To open a sweeper's hood, the user puts four fingers through a notch in the nose panel and lifts the hood's edge. Behind the notch something must keep hands and rain out of the electronics bay.

- Notch: in the middle of the panel's top edge, 100 mm wide and 25 deep, with 8 mm corners.
- Panel: plastic, hollow toward the inside with a radius of 4,496 mm. Nothing may show on its face but the notch.
- Fingers need about 25 mm of depth behind the panel.
- The hood is a hollow shell, 4 mm thick. Its lower edge lies 5 mm above the panel's top edge, with a foam seal between them; behind that edge it is open to the bay.
- A camera's nut sits behind the panel in the middle, and comes up to 36 mm below the top edge.
- The hood's weight never rests on this part.
- Water must not stay in it. Visible through the notch, so in body colour.
- 200 a year.

The part is a small cup, open to the front and the top. It carries nothing but a hand's push, and 200 a year would not pay for a mould, so it is sintered from PA12 powder and painted. Printing also gives the curved front face for nothing.

The cup alone does not keep hands and rain out. Its back wall ends level with the panel's top, and without a cover fingers and spray reach the bay over it, under the hollow hood. The hood has no such cover yet, so before the cup is made, a plate is asked of the hood's designer: 3 mm ABS, 112 mm wide, level with the hood's lower edge and reaching 31 mm back from the panel, with a 20 mm upstand bonded inside the hood's front. Under its sides and back, starting from the hood's own seal, runs a foam strip 8 mm wide and 7 high. It shuts on the cup's 3 mm rim, 5 mm below, with 2.5 mm to spare on either side of the rim. The fingers lift by this plate, so its bond must take their 50 N. At 25 mm from the hood's front that is 1.25 Nm, which pulls on the upstand's lower edge with 0.2 N/mm²; methacrylate takes many times that.

Inside, the cup is 100 wide, 25 high at its mouth and 25 deep, with the notch's own 8 mm corners, so the two run into each other. Its floor starts level with the notch's lower edge and has no step that could hold water. On a flat floor water would stay, so the floor rises by 3 mm from front to back, a fall of 7°, and rain runs back out over the nose; that leaves 22 mm of height at the back, and 27 up to the hood's plate.

Walls are 3 mm; the floor thickens from 3 mm at the front to 6 at the back. Around the mouth a flange lies against the panel, 2.9 mm thick in the middle and 2.4 mm at its ends. It reaches 15 mm beyond the notch on each side and 9 mm below it, as a land for the glue. Its lower edge ends 34 mm under the panel's top, just above the camera's nut. The flange follows the panel's curve with 0.1 mm for the glue line.

The model, in CadQuery:

```python
"""Hood grip. A cup behind the notch in the nose: fingers reach under the hood's edge."""

import cadquery as cq

WALL = 4
NOSE_BOW_R = 4500
BOND = 0.1
GRIP = (100, 25, 25)
GRIP_T = 3
GRIP_FALL = 3  # the floor rises by this toward the back, so that rain runs out


def block(x0, x1, y0, y1, z0, z1):
    return cq.Workplane("XY", origin=(x0, y0, z0)).box(x1 - x0, y1 - y0, z1 - z0, centered=False)


width, height, depth = GRIP
cup = block(0, depth + GRIP_T, -width / 2 - GRIP_T, width / 2 + GRIP_T, -height - GRIP_T, 0)
cup = cup.union(block(0, GRIP_T, -width / 2 - 15, width / 2 + 15, -height - 9, 0))

mouth = cq.Sketch().rect(width, 2 * height).vertices().fillet(8).reset()
back = cq.Sketch().rect(width, 2 * (height - GRIP_FALL)).vertices().fillet(8).reset()
hollow = (
    cq.Workplane("YZ")
    .placeSketch(mouth, back.moved(cq.Location(cq.Vector(0, 0, depth))))
    .loft(ruled=True)
)

nose = (
    cq.Workplane("XY", origin=(NOSE_BOW_R - WALL + BOND, 0, -2 * height))
    .circle(NOSE_BOW_R - WALL)
    .extrude(3 * height)
)

result = cup.cut(hollow).intersect(nose)
```
